Each of a racing quadcopter's four brushless motors stands on one of these, which makes 1,200 a year. Heights are from the arm's top face. Four M3 screws come up through the arm by 3.5 mm, alternately 8 and 9.5 mm from the motor's axis, 90 degrees apart. The part carries two 4 x 9 x 4 mm ball bearings and a wound stator with an 11 mm bore, 6.5 mm high, whose lower face sits at 8.2 mm; the winding hangs 1.7 mm below that, and three 1.8 mm leads must get out. A 29.5 mm bell turns round the stator, down to 7.5 mm. Below the lower bearing a 6 mm washer turns with the shaft. The propeller, at 23 mm, pulls up with 12 N and may be struck sideways with 55 N.

Bearings and stator must share one axis, because the bell runs close round the stator. So the part is turned from aluminium 6061-T6, then milled and drilled from below, and anodised with its seats masked.

The bearings go in from both ends of one tube, against 0.5 mm shoulders, on 8.99 mm seats. Their centres are 8.5 mm apart, so a 55 N blow loads the upper one with 55 x 18.8 / 8.5 = 122 N. The tube is 10.96 mm outside, which leaves a 0.02 mm glue gap to the stator, and a 12.5 mm step sets the stator's height. A 9.4 mm mouth below the lower bearing clears the washer.

Four spokes, 6.5 mm wide and 4.2 mm high, hold the M3 threads. The screws end 0.7 mm inside them, clear of the winding. The windows between the spokes let the leads out, and a ring 0.9 mm wide and 1 mm thick joins the spokes' ends.

The model, in CadQuery:

```python
"""Motor base."""

import math
import cadquery as cq

M3 = 3
BOLT_R = (16 / 2, 19 / 2)  # the 16 x 19 mm M3 motor face
BASE_R, BASE_H, GUARD_W, GUARD_H = 13.25, 4.2, 0.9, 1
SPOKE_W, SPOKE_BLEND, SPOKE_END, BASE_CORNER = 6.5, 5, 2, 1.1
BEARING_D = 9
BEARING_W = 4
LOWER_BEARING_Z, BASE_MOUTH_D, BASE_WAIST_D = 2.2, 9.4, 8
STATOR_BORE = 11
STATOR_H = 6.5
STATOR_Z = 8.2
STATOR_SEAT_D = 12.5
GLUE_GAP = 0.02
PRESS = 0.01
LEAD_IN = 0.3
BEARING_SEAT = BEARING_D - PRESS  # an N7 seat
TUBE_TOP = STATOR_Z + STATOR_H
SEAM_BREAK = 0.2

BASE_HOLES = [
    (BOLT_R[k % 2] * math.cos(math.radians(45 + 90 * k)), BOLT_R[k % 2] * math.sin(math.radians(45 + 90 * k)))
    for k in range(4)
]


def base_cross(height):
    """The four spokes that stand on the arm."""
    reach = BASE_R - SEAM_BREAK - SPOKE_END
    length = 2 * (math.sqrt(reach**2 - (SPOKE_W / 2 - SPOKE_END) ** 2) + SPOKE_END)
    hub = cq.selectors.BoxSelector((-SPOKE_W, -SPOKE_W, -1), (SPOKE_W, SPOKE_W, height + 1))
    return (
        cq.Workplane("XY")
        .rect(length, SPOKE_W)
        .extrude(height)
        .union(cq.Workplane("XY").rect(SPOKE_W, length).extrude(height))
        .edges("|Z")
        .edges(hub)
        .fillet(SPOKE_BLEND)
        .edges("|Z and (>X or <X or >Y or <Y)")
        .fillet(SPOKE_END)
        .rotate((0, 0, 0), (0, 0, 1), 45)
    )


def base_window(height):
    """The opening between two spokes and the guard ring, with the spokes along x and y."""
    return (
        cq.Workplane("XY")
        .box(BASE_R, BASE_R, height, centered=False)
        .translate((SPOKE_W / 2, SPOKE_W / 2, 0))
        .intersect(cq.Workplane("XY").circle(BASE_R - GUARD_W).extrude(height))
        .edges("|Z and (>X or >Y)")
        .fillet(BASE_CORNER)
        .edges("|Z and <X and <Y")
        .fillet(SPOKE_BLEND)
    )


tube, seat, mouth, waist = STATOR_BORE / 2 - GLUE_GAP, BEARING_SEAT / 2, BASE_MOUTH_D / 2, BASE_WAIST_D / 2
lower, upper = LOWER_BEARING_Z + BEARING_W, TUBE_TOP - BEARING_W
base = (
    cq.Workplane("XZ")
    .polyline([
        (mouth, 0), (BASE_R, 0), (BASE_R, BASE_H), (STATOR_SEAT_D / 2, BASE_H), (STATOR_SEAT_D / 2, STATOR_Z), (tube, STATOR_Z),
        (tube, TUBE_TOP - LEAD_IN), (tube - LEAD_IN, TUBE_TOP), (seat + LEAD_IN, TUBE_TOP), (seat, TUBE_TOP - LEAD_IN), (seat, upper),
        (waist, upper), (waist, lower), (seat, lower), (seat, LOWER_BEARING_Z), (mouth, LOWER_BEARING_Z - LEAD_IN),
    ])
    .close()
    .revolve(360, (0, 0, 0), (0, 1, 0))
)

spoke_h = BASE_H - GUARD_H
base = base.cut(cq.Workplane("XY").circle(BASE_R + 1).extrude(spoke_h).cut(base_cross(spoke_h)))

window = base_window(BASE_H)
for k in range(4):
    base = base.cut(window.rotate((0, 0, 0), (0, 0, 1), 45 + 90 * k))

bolts = cq.Workplane("XY").pushPoints(BASE_HOLES).circle(M3 / 2).extrude(BASE_H)
result = base.cut(bolts)
```
